- Thumb lever that clamps a paper tractor to its guide shaft and releases it in one movement.
- Datum: pivot axis on the collar face behind the lever; x toward the guide shaft, z outward (mm).
- Pivot boss: ⌀8.0, tapering to ⌀7.9.
- Guide shaft: ⌀7 at x 19.6, in a sleeve of radius 5.1. The sleeve is open toward the pivot below z 2.5; a closed ring lies above.
- Detent land: on the sleeve's far side, 24.3 from the pivot, y ±2.5.
- Locked stop: fixed face at y −10.25, x 17.3 to 19.2, up to z 2.3.
- Released stop: 3.3 square peg at (7.0, 1.7), turned −17°, up to z −0.7.
- Printer rail: beyond y 19.7 near x 27; may be touched only when locked.
- Hold at least 15 N along the shaft; friction 0.28 on two faces. Thumb force at most 20 N.
- Yearly need: 100,000.

Holding 15 N on two faces needs 15 / (2 × 0.28) = 27 N of clamping, kept up for long periods by a spring that is part of the lever. Glass-filled nylon, PA6-GF30, is stiff enough for this and can be injection moulded with all the slots along the pivot.

The lever has an opening that passes round the sleeve. The opening's inner edge is the clamping rail, 2.2 mm thick to fit under the ring. Locked, it lies 16.6 mm from the pivot, while the shaft begins at 16.1 mm, so it is forced back by up to 0.5 mm. A slot behind it lets it flex. Its radius falls along its length, and a 17° swing frees the shaft.

On the opening's outer side, a bump reaches in to 23.8 mm and springs 0.5 mm over the land. Its arm stands on two leaves, 1.2 and 1.4 mm thick. The ribbed thumb tip is about 36 mm from the pivot, for leverage. Teeth on the arm's end face the printer's rail when locked; their grip is not counted. They run across the pivot's direction, so the mould needs a small slide for them.

CAD program (CadQuery, mm):

```python
"""Lock lever, drawn round its pivot in the locked position; z 0 lies 0.9 mm behind the collar face."""

import math

import cadquery as cq

ARC = "arc"
DRAFT, LEAST_DRAFT = 1, 0.5
PIVOT_PLAY = 0.3
EDGE = 0.2
BOTTOM = -10.4
PIVOT_R = 4
FLANGE_BACK, LEVER_BACK, LEVER_WEB, LEVER_RIM, LEVER_FRONT = -1.8, 1, 3.2, 5, 6
LEVER_HUB_R, LEVER_BORE_R = 6, PIVOT_R + PIVOT_PLAY / 2
SWING = 17
RAIL = [(14.4, BOTTOM, 1.4), (16.4, -3, ARC), (16.6, 0.6), (15.8, 3.3, ARC)]
RAIL_HEAD = [(14.5, 5.7), (13.2, 6.9), (8.2, 8.3, 1)]
FAN = [(-1.5, 5.6), (-2.8, -5), (10.4, -13.5, 1), (10.3, -16.6, 1.2), (20.8, -18.3, ARC), (27.7, -20.7), (30.1, -20.5, ARC), (31.1, -18.7),
       (30, -14.4, ARC), (26.8, -10.6), (23.9, -8.8), (21.4, BOTTOM, 2.5), *RAIL, *RAIL_HEAD]
FAN_POCKET = [(0, 0), (2.3, -6.8), (11.7, -12.7, 1), (11.7, -15.6, 0.6), (20.8, -17, ARC), (28.1, -19.5), (29.3, -19.4, ARC), (29.8, -18.5),
              (28.9, -15, ARC), (25.8, -11.5), (26, 10), (9.2, 10), (8.4, 7), (3.2, 5.5, 0.8), (5.4, 2.4)]
RAIL_SLOT, RAIL_SLOT_WIDTH = [(11.3, 4.6), (13.4, -1.5), (11.4, -8.4)], 2
LEAD_IN_AT, LEAD_IN_SLOPE = (8.4, 7), -15
FLANGE_UNDER = 5.4  # the free lever stops with this face flat on the peg
FLANGE = [(2.5, FLANGE_UNDER), (14.5, FLANGE_UNDER), *RAIL_HEAD, (2.5, 6.7)]
ARM = [(21.9, -11.8, 1), (27, -11.8, 1.5), (30.7, -3.5, ARC), (30.8, 4.8), (35.2, 5.4, 0.5), (34.2, 9.6, 0.4), (30.3, 9.1),
       (29.6, 17), (30.4, 18.3), (30.4, 19.6, 0.3), (24.3, 18.6, 0.4), (23.1, 9.2, 2), (23.5, 5.4), (24.8, 2.8), (24.8, -2, ARC)]
ARM_SLOT = [(26, 4.3, 0.6), (26, -2, ARC), (24.4, -9, 0.7), (26.7, -10, 1.3), (29.3, -3.5, ARC), (29.5, 4.8, 0.8)]
ARM_POCKETS = [[(25.6, 5.8, 0.5), (29.1, 6.2, 0.4), (27.9, 17.7, 0.6), (25.6, 17.4, 0.6), (24.5, 9.1, 1)],
               [(30.6, 5.7, 0.3), (34.1, 6.2, 0.3), (33.5, 8.6, 0.4), (30.5, 8.2, 0.3)]]
BUMP_AT = 25
BUMP_R = 1.2
PAD_AT, PAD_SLOPE, PAD_ROWS, PAD_ROW_WIDTH, PAD_TEETH, PAD_PITCH = (27.3, 19.1), 9, 2.8, 1.4, 7, 0.6
GRIP_AT, GRIP_ARC_R, GRIP_FROM, GRIP_SPREAD, GRIP_RIBS, GRIP_RIB_R = (20.3, -19), 10.8, 3, 42, 11, 0.3
DIMPLE_AT, DIMPLE_D = (19.4, -14.2), 1.3


# Points in the plane are complex numbers. A side is (point, direction, 0) for a line
# and (centre, 0, radius) for an arc, whose radius is negative if it runs clockwise.
def line_side(a, b):
    return a, (b - a) / abs(b - a), 0


def arc_side(a, b, c):
    w = (c - a) / (b - a)
    centre = a + (b - a) * (w - abs(w) ** 2) / (2j * w.imag)
    return centre, 0, math.copysign(abs(a - centre), w.imag)


def shifted(side, distance):
    """Moves a side to its left."""
    point, direction, radius = side
    if radius:
        return point, 0, radius - distance
    return point + 1j * direction * distance, direction, 0


def foot(side, p):
    """Finds the point of a side that is closest to p."""
    point, direction, radius = side
    if radius:
        return point + abs(radius) * (p - point) / abs(p - point)
    return point + direction * ((p - point) * direction.conjugate()).real


def heading(side, p):
    point, direction, radius = side
    return 1j * (p - point) / radius if radius else direction


def meet(a, b, near):
    """Finds the crossing of two sides that is closest to a point."""
    if not a[2] and not b[2]:
        along = ((b[0] - a[0]).conjugate() * b[1]).imag / (a[1].conjugate() * b[1]).imag
        return a[0] + a[1] * along
    if not a[2]:
        a, b = b, a
    if b[2]:
        gap = abs(b[0] - a[0])
        way = (b[0] - a[0]) / gap
        middle = a[0] + way * (gap**2 + a[2] ** 2 - b[2] ** 2) / (2 * gap)
        way *= 1j
    else:
        middle, way = foot(b, a[0]), b[1]
    square = a[2] ** 2 - abs(middle - a[0]) ** 2
    half = math.sqrt(square) if square > 1e-9 else 0
    return min(middle + way * half, middle - way * half, key=lambda p: abs(p - near))


def outline(corners, z, inset=0):
    """Draws a closed outline of lines, arcs and rounded corners, moved inwards by inset."""
    points = [complex(*corner[:2]) for corner in corners]
    area = sum((a.conjugate() * b).imag for a, b in zip(points, points[1:] + points[:1]))
    inset = math.copysign(inset, area)

    sides, middles, starts = [], [], []
    for i, corner in enumerate(corners):
        if ARC in corner:
            continue
        j, k = (i + 1) % len(corners), (i + 2) % len(corners)
        curved = ARC in corners[j]
        side = arc_side(points[i], points[j], points[k]) if curved else line_side(points[i], points[j])
        side = shifted(side, inset)
        sides.append(side)
        middles.append(foot(side, points[j]) if curved else None)
        starts.append((points[i], corner[2] if len(corner) == 3 else 0))

    joints = []
    for i, (near, radius) in enumerate(starts):
        before, after = sides[i - 1], sides[i]
        p = meet(before, after, near)
        if radius:
            turn = math.copysign(1, (heading(before, p).conjugate() * heading(after, p)).imag)
            radius -= turn * inset
            centre = meet(shifted(before, turn * radius), shifted(after, turn * radius), p)
            middle = centre + radius * (p - centre) / abs(p - centre)
            joints.append((foot(before, centre), middle, foot(after, centre)))
        else:
            joints.append((p, None, p))

    def edge(a, middle, b):
        a, b = cq.Vector(a.real, a.imag, z), cq.Vector(b.real, b.imag, z)
        if middle is None:
            return cq.Edge.makeLine(a, b)
        return cq.Edge.makeThreePointArc(a, cq.Vector(middle.real, middle.imag, z), b)

    edges = []
    for i, joint in enumerate(joints):
        if joint[1] is not None:
            edges.append(edge(*joint))
        edges.append(edge(joint[2], middles[i], joints[(i + 1) % len(joints)][0]))
    return cq.Wire.assembleEdges(edges)


def drafted(corners, z, amount, angle=DRAFT):
    """Raises an outline so that it narrows by the draft angle."""
    inset = abs(amount) * math.tan(math.radians(angle))
    return cq.Solid.makeLoft([outline(corners, z), outline(corners, z + amount, inset)], True)


def arc_slot(path, width):
    """Lists the corners of a round-ended slot along an arc."""
    a, b, c = (complex(*p) for p in path)
    side = arc_side(a, b, c)
    right, left = shifted(side, -width / 2), shifted(side, width / 2)
    points = [foot(right, a), foot(right, b), foot(right, c), c + heading(side, c) * width / 2,
              foot(left, c), foot(left, b), foot(left, a), a - heading(side, a) * width / 2]
    return [(p.real, p.imag, ARC) if i % 2 else (p.real, p.imag) for i, p in enumerate(points)]


# fan with its rim and inner rail, and the stop flange behind it
lever = (
    cq.Workplane(obj=drafted(FAN, LEVER_BACK, LEVER_RIM - LEVER_BACK, LEAST_DRAFT))
    .cut(cq.Workplane(obj=drafted(FAN_POCKET, LEVER_RIM, LEVER_WEB - LEVER_RIM)))
    .union(cq.Workplane(obj=drafted(FLANGE, LEVER_BACK, FLANGE_BACK - LEVER_BACK, LEAST_DRAFT)))
)

# hub, and the springy arm with its detent bump
depth = LEVER_FRONT - LEVER_BACK
hub = cq.Workplane("XY", origin=(0, 0, LEVER_BACK)).circle(LEVER_HUB_R).extrude(depth, taper=LEAST_DRAFT)
bump = (
    cq.Workplane("XY", origin=(0, 0, LEVER_BACK))
    .polarArray(BUMP_AT, SWING / 2, 360, 1)
    .circle(BUMP_R)
    .extrude(depth, taper=LEAST_DRAFT)
)
arm = cq.Workplane(obj=drafted(ARM, LEVER_BACK, depth, LEAST_DRAFT)).union(bump)
lever = lever.union(hub).union(arm)

bore_end_r = LEVER_BORE_R - depth * math.tan(math.radians(LEAST_DRAFT))
bore = cq.Solid.makeCone(bore_end_r, LEVER_BORE_R, depth, cq.Vector(0, 0, LEVER_BACK), cq.Vector(0, 0, 1))
lever = lever.cut(cq.Workplane(obj=bore))
for corners in (ARM_SLOT, arc_slot(RAIL_SLOT, RAIL_SLOT_WIDTH)):
    lever = lever.cut(cq.Workplane(obj=drafted(corners, LEVER_FRONT, -depth, LEAST_DRAFT)))
for corners in ARM_POCKETS:
    lever = lever.cut(cq.Workplane(obj=drafted(corners, LEVER_FRONT, LEVER_WEB - LEVER_FRONT)))

# lead-in that takes the rail's head under the sleeve's ring
slope = math.radians(LEAD_IN_SLOPE)
lead_in = cq.Plane(
    origin=(*LEAD_IN_AT, LEVER_WEB),
    xDir=(-math.sin(slope), math.cos(slope), 0),
    normal=(math.cos(slope), math.sin(slope), 0),
)
lever = lever.cut(cq.Workplane(lead_in).polyline([(0, 0), (2.4, -1.6), (2.4, 2), (0, 2)]).close().extrude(10))

# grip ribs on the thumb tip
ribs = (
    cq.Workplane("XY", origin=(*GRIP_AT, LEVER_BACK))
    .polarArray(GRIP_ARC_R, GRIP_FROM, GRIP_SPREAD / GRIP_RIBS, GRIP_RIBS, fill=False)
    .circle(GRIP_RIB_R)
    .extrude(LEVER_RIM - EDGE - LEVER_BACK, taper=LEAST_DRAFT)
)
lever = lever.union(ribs)

# two rows of teeth on the pad, for the printer's rail
slope = math.radians(PAD_SLOPE)
pad = cq.Plane(
    origin=(*PAD_AT, (LEVER_BACK + LEVER_FRONT) / 2),
    xDir=(0, 0, -1),
    normal=(math.cos(slope), math.sin(slope), 0),
)
half_pad, half_pitch = PAD_TEETH * PAD_PITCH / 2, PAD_PITCH / 2
flank = half_pitch / math.tan(math.radians(55))
teeth = [(-half_pad, -half_pitch), (-half_pad, half_pitch)]
for i in range(PAD_TEETH):
    x = -half_pad + i * PAD_PITCH
    teeth += [(x + flank, PAD_PITCH), (x + PAD_PITCH - flank, PAD_PITCH), (x + PAD_PITCH, half_pitch)]
teeth.append((half_pad, -half_pitch))
for offset in (PAD_ROWS / 2, -PAD_ROWS / 2):
    row = cq.Workplane(pad).workplane(offset=offset).polyline(teeth).close().extrude(PAD_ROW_WIDTH / 2, both=True)
    lever = lever.union(row)

dimple = cq.Workplane("XY", origin=(*DIMPLE_AT, LEVER_WEB)).circle(DIMPLE_D / 2).extrude(-0.2)
lever = lever.cut(dimple)

result = lever
```
